- Keeps drips and cleaning water out of a robot's elbow, under its front cover.
- The cover's rim is 92 × 120 mm with 9 mm corner radii and a 2.5 mm wall.
- The cover stands on four feet of 7.5 mm diameter, on a 76 × 93 mm rectangle about the same centre. They hold its rim 1 mm off the housing.
- The housing's face is milled flat, with a 60 × 80 mm opening in the middle.
- The cover is light plastic, held by four M4 screws at low torque, and must not be bowed by the seal.
- It comes off for service now and then. Indoors, 400 a year.

A plastic cover with lightly tightened screws can't press a hard seal flat, so this one must be soft. Closed-cell foam, 1.5 mm thick, is squeezed to the 1 mm gap, a third of its thickness. The feet take the screws' load, so the squeeze doesn't depend on how hard they are tightened.

The shape is a plain closed frame, 3 mm wide, cut from sheet with a steel-rule die. Its outside is 0.1 mm inside the cover's edge, so that nothing shows. The width covers the 2.5 mm rim and stops short of the feet: the frame's inner edge lies 42.9 mm from the centre and the feet reach 41.75 mm. It therefore needs no screw holes. The screws lie inside the frame, so at their wells only the heads and feet keep water out.

The part in CadQuery (millimetres):

```python
"""Elbow gasket."""

import cadquery as cq

ELBOW_COVER_SIZE = (92, 120)
ELBOW_COVER_CORNER = 9
GASKET = 1.5
GASKET_WIDE = 3


def inset(size, radius, distance):
    """A plate of gasket thickness with rounded corners, its outline moved in by distance."""
    return (
        cq.Workplane("XY")
        .rect(size[0] - 2 * distance, size[1] - 2 * distance)
        .extrude(GASKET)
        .edges("|Z")
        .fillet(radius - distance)
    )


gasket = inset(ELBOW_COVER_SIZE, ELBOW_COVER_CORNER, 0.1).cut(
    inset(ELBOW_COVER_SIZE, ELBOW_COVER_CORNER, 0.1 + GASKET_WIDE)
)

result = gasket
```
